- Turns with a finger joint through a linkage, and passes its angle to a magnet axle without backlash.
- Datum: the axle's axis, along y toward the sensor; y = 0 is the link's mid-plane.
- Axle: aluminium, with a knurl 3.9 mm over its ridges.
- Fork: the bearing on the −y side has its face at y −4, and only its inner ring, 4.3 mm across, may be touched. The shield round that is sunk by 0.25 mm, and the outer ring begins at 6.2 mm across. The part on the +y side starts at y 2 and must stay clear. The fork's floor is 6.2 mm from the axis. In some forks a screw head, 4 mm across and centred on y = 0, rises from it to 5.8 mm from the axis.
- Far pivot: 33 mm away and parallel. A flanged bearing, 3 × 7 × 3 mm, flange 8.1 × 0.8 mm, centred on y = 0. The next link runs past below y −2.
- Load: 20 N along y at the far pivot, in a snag.
- Sweat and knocks; nylon neighbours.
- 2,700 a year.

Bending sets the material. At the start of the narrow shank, 26 mm from the load, 20 N gives 520 N mm. A section of 4.6 × 3 mm has 6.7 mm³, so the stress is 78 MPa: too much for printed nylon at about 45 MPa, bearable for PA6 with 30% glass. 2,700 a year justify a mould.

- **Hub:** 10.6 mm across and 5 mm long, for a long grip on the knurl. Its bore is drilled to 3.7 mm. A boss of 5.6 mm diameter touches only the bearing's inner ring; the other end stays 0.5 mm clear.
- **Eye:** also 10.6 mm, which leaves 1.8 mm round the reamed bearing seat. The flange sinks in from +y, away from the next link, so flange and link keep the eye between them if the fit loosens.
- **Moulding:** 1° of draft, and 4 mm blends where the shank meets hub and eye.

The part in CadQuery (millimetres):

```python
"""Crank."""

import math
import cadquery as cq

F683 = dict(bore=3, outside=7, width=3, flange=8.1, lip=0.8, inner=4.3)
LEAD_IN = 0.3
PRESS = 0.06
CRANK = 33
LINK_T = 3
SHANK = 4.6
CRANK_EYE = 10.6
BLEND = 4
RING_BOSS = 5.6
DRAFT = 1
EDGE_R = 0.4
HUB_Y = -3.5  # the crank's hub reaches toward the cheek
HUB_BORE = 3.7
PRINTED_PLAY = 0.3
CHEEK_Y = -7
CHEEK_T = 3


def turned(*profile):
    """A solid of revolution about y, through the points (r, y)."""
    return cq.Workplane("XY").polyline(profile).close().revolve(360, (0, 0, 0), (0, 1, 0))


def bore(d, depth, counter=0, counter_depth=0):
    """The room of a hole down from y = 0, with its lead-in and any counterbore."""
    mouth = [(counter / 2, 0), (counter / 2, -counter_depth)] if counter else []
    return turned((0, 0), *mouth, (d / 2 + LEAD_IN, -counter_depth), (d / 2, -counter_depth - LEAD_IN), (d / 2, -depth), (0, -depth))


def seat(bearing):
    """The room of a flanged bearing that lies flush with y = 0."""
    return bore(bearing["outside"] - PRESS, bearing["width"], bearing["flange"] + PRINTED_PLAY, bearing["lip"])


def ring_boss(height):
    """It stands on y = 0 and reaches toward -y, with a lead-in."""
    r = RING_BOSS / 2
    return turned((0, 0), (r, 0), (r - 0.02, LEAD_IN - height), (r - LEAD_IN, -height), (0, -height))


APEX_FLANGE = (CRANK, LINK_T / 2, 0)  # away from the coupler, so that the crank's eye is captive between the two

# where the blends meet the shank and the eyes, measured from an eye's centre
eye_r = CRANK_EYE / 2
half = SHANK / 2
shank_x = math.sqrt((eye_r + BLEND) ** 2 - (half + BLEND) ** 2)
eye_x = shank_x * eye_r / (eye_r + BLEND)
eye_z = (half + BLEND) * eye_r / (eye_r + BLEND)

link = (
    cq.Workplane(cq.Plane(origin=(0, -LINK_T / 2, 0), xDir=(1, 0, 0), normal=(0, 1, 0)))
    .moveTo(shank_x, -half)
    .lineTo(CRANK - shank_x, -half)
    .tangentArcPoint((CRANK - eye_x, -eye_z), relative=False)
    .threePointArc((CRANK + eye_r, 0), (CRANK - eye_x, eye_z))
    .tangentArcPoint((CRANK - shank_x, half), relative=False)
    .lineTo(shank_x, half)
    .tangentArcPoint((eye_x, eye_z), relative=False)
    .threePointArc((-eye_r, 0), (eye_x, -eye_z))
    .tangentArcPoint((shank_x, -half), relative=False)
    .close()
    .extrude(LINK_T, taper=DRAFT)
    .faces(">Y")
    .edges()
    .fillet(EDGE_R)
)

hub = (
    cq.Workplane("XZ", origin=(0, -LINK_T / 2, 0))
    .circle(CRANK_EYE / 2)
    .extrude(-HUB_Y - LINK_T / 2, taper=DRAFT)
)

result = (
    link.union(hub)
    .union(ring_boss(HUB_Y - CHEEK_Y - CHEEK_T).translate((0, HUB_Y, 0)))
    .cut(bore(HUB_BORE, LINK_T / 2 - CHEEK_Y).translate((0, LINK_T / 2, 0)))
    .cut(seat(F683).translate(APEX_FLANGE))
)
```
